The battery of a delivery robot comes out downward on a tray. Your part holds it on that tray.

Take the tray's top face, under the pack's centre, as datum. The pack weighs 4.3 kg. Across its middle it has a waist 60.6 mm wide, where it is 190 mm long and 78 mm high; elsewhere it is 198 by 82. A 3 mm foam pad lies on the waist and should be squeezed to 2 mm. The tray has 6 mm holes 18 mm to each side of the middle and 111 mm before and behind it. M5 screws come up through them, and nobody can hold a nut above. Your part must pass a chassis opening 116 mm wide and 243 mm long.

Sills can double the pack's weight: allow 85 N upward. The place is dry. We build 1,000 robots a year, with one each.

A bridge of bent sheet fits the waist: 60 mm wide, so that it also keeps the pack from sliding sideways. It is laser-cut from 2.5 mm S235, with four bends and zinc plating, and needs no tool of its own.

Inside it measures 191 by 80 mm. That leaves 0.5 mm at each end of the pack and squeezes the pad to 2 mm. With 85 N at mid-span, 85 x 191 / 4 = 4.1 N m on a modulus of 62.5 mm³ gives 65 MPa, well under the steel's 235.

The feet turn outward over the tray's holes and end 2.7 mm short of the chassis opening. An M5 thread would have only three turns in this sheet, so the feet have 6.4 mm holes for self-clinching nuts, and the screws can be driven from below.

The model, in CadQuery:

```python
"""Battery strap."""

import cadquery as cq

SHEET = 2.5  # bent steel; its threads are self-clinching nuts
NUT_HOLE = 6.4
BATTERY_L = 190
BATTERY_H = 78
STRAP_W = 60
PAD_FITTED = 2
STRAP_SCREWS = [(x, y) for x in (-18, 18) for y in (-111, 111)]

HALF = SHEET / 2

leg, top = BATTERY_L / 2 + 0.5 + HALF, BATTERY_H + PAD_FITTED + HALF
foot = leg + 22

strap = (
    cq.Workplane("YZ")
    .polyline([
        (-foot, 0),
        (-leg + HALF, 0),
        (-leg + HALF, top - HALF),
        (leg - HALF, top - HALF),
        (leg - HALF, 0),
        (foot, 0),
        (foot, SHEET),
        (leg + HALF, SHEET),
        (leg + HALF, top + HALF),
        (-leg - HALF, top + HALF),
        (-leg - HALF, SHEET),
        (-foot, SHEET),
    ])
    .close()
    .extrude(STRAP_W / 2, both=True)
)

# bent with an inside radius of one thickness
strap = (
    strap.edges("|X and (not (<Z or >Z))")
    .filter(lambda e: abs(e.Center().y) < leg + SHEET)
    .fillet(SHEET)
)
strap = (
    strap.edges("|X and (<Z or >Z)")
    .filter(lambda e: abs(e.Center().y) < leg + SHEET)
    .fillet(2 * SHEET)
)

strap = strap.cut(
    cq.Workplane("XY").pushPoints(STRAP_SCREWS).circle(NUT_HOLE / 2).extrude(SHEET)
)

result = strap
```
